Ashore, an 85 kg survey boat stands on two upright fins; afloat they keep it on course. This part is one fin, without its mounting pads.

Datum: z up from the ground, y aft, fin's middle plane.
- Hull bottom at z = 200. Three pads, 64 mm long and 8 mm thick, have undersides at z = 188 and are centred at y = -85, 171 and 452. They are welded on.
- The thruster's axis is 26 mm inboard at z = 110. Its 68 mm pod spans y = 494 to 708. For service, once its duct and propeller are off, it drops 42 mm and slides out aft.
- A 146 mm duct spans y = 696 to 752. The thruster's mounting starts at y = 508, just under the hull.
- M6 threads: hydrophone clips at (y 30, z 177) and (280, 177); anode at (416, 100).
- Load: all the weight on one fin, with 100 N sideways.
- Salt water, rough ground. 60 a year.

A flat fin suits laser-cut plate. I choose 8 mm aluminium 5052, which welds well and stands seawater; it is anodised after welding. The anode's thread is tapped after that, because its screw must touch bare metal.

With 100 N at the ground, the fin bends by 100 x 188 = 18.8 N m at the pads. Over three 64 mm lengths that is 9 MPa, and beside the windows about 10. The thickness also gives the M6 threads 8 mm.

The heel rests on the ground from y = -87 to 750, and the leading edge slopes back so that it rides over obstacles. Below z = 150, only a heel 38 mm high runs on behind y = 450, and the lowered pod clears it by about 3 mm. Under the duct it falls to 25 mm. The upper part ends at y = 492, ahead of the thruster's mounting.

The heel's free end is the weakest place. It reaches 275 mm from its rounded root, at y = 475, to the last point on the ground. There 100 N sideways makes 27.5 N m, or 68 MPa in a section 38 mm high and 8 mm thick. With stones under both ends of the heel, the aft end also bears up to about half the weight, 417 N: 115 N m, or 60 MPa. Together that is about 128 MPa, and 5052-H32 yields at 160 or more. All the weight on that end alone, with the 100 N, would make 187 MPa and could bend it, so the boat must be set down level.

Notches 65 mm long receive the pads, and the top stays 1 mm off the hull. Two windows save about 1.4 kg.

The part in CadQuery (millimetres):

```python
"""Skeg. Drawn lying: x aft, y up."""

import cadquery as cq

STAND_OFF = 4  # every plate under the hull bears on the heads of bushes, and the water runs behind it
KEEL_Z = 200  # flat of the bottom
SKEG_T = 8
SKEG_PAD_Y = (-85, 171, 452)
SKEG_PAD = (64, 32, 10, 84)
PAD_Z = KEEL_Z - STAND_OFF  # top of all plates under the hull
SKEG_Z = PAD_Z - SKEG_T
SKEG = [(-235, 219), (-110, 0), (760, 0), (760, 25), (692, 25), (660, 38), (450, 38), (450, 150), (492, 170), (492, KEEL_Z - 1), (-117, KEEL_Z - 1),
        (-180, 206)]  # side view; the heel runs on under the duct, low enough for the thruster to come out over it
SKEG_WINDOWS = [[(-163, 166), (-85, 30), (153, 30), (153, 166)], [(189, 166), (189, 30), (382, 30), (382, 166)]]
SKEG_ANODE = (416, 100)
HYDROPHONE_Z = 150
CLIP_REACH = 27
CLIP_Y = (30, 280)


def rounded(points, radii):
    """A polygon with a radius at each corner, as thick as the skeg."""
    plate = cq.Workplane("XY").polyline(points).close().extrude(SKEG_T / 2, both=True)
    for (x, y), radius in zip(points, radii):
        if radius:
            plate = plate.edges("|Z").edges(cq.selectors.NearestToPointSelector((x, y, 0))).fillet(radius)
    return plate


SKEG_CORNERS = (2, 40, 10, 6, 20, 20, 25, 15, 6, 0, 0, 100)
SKEG_THREADS = [*((y, HYDROPHONE_Z + CLIP_REACH) for y in CLIP_Y), SKEG_ANODE]

skeg = rounded(SKEG, SKEG_CORNERS)
for window in SKEG_WINDOWS:
    skeg = skeg.cut(rounded(window, [15] * 4))

notches = (  # notches for the pads
    cq.Workplane("XY")
    .pushPoints([(y, (SKEG_Z + KEEL_Z) / 2) for y in SKEG_PAD_Y])
    .rect(SKEG_PAD[0] + 1, KEEL_Z - SKEG_Z)
    .extrude(SKEG_T, both=True)
)
skeg = skeg.cut(notches)

threads = cq.Workplane("XY").pushPoints(SKEG_THREADS).circle(3).extrude(SKEG_T, both=True)
skeg = skeg.cut(threads)

result = skeg
```
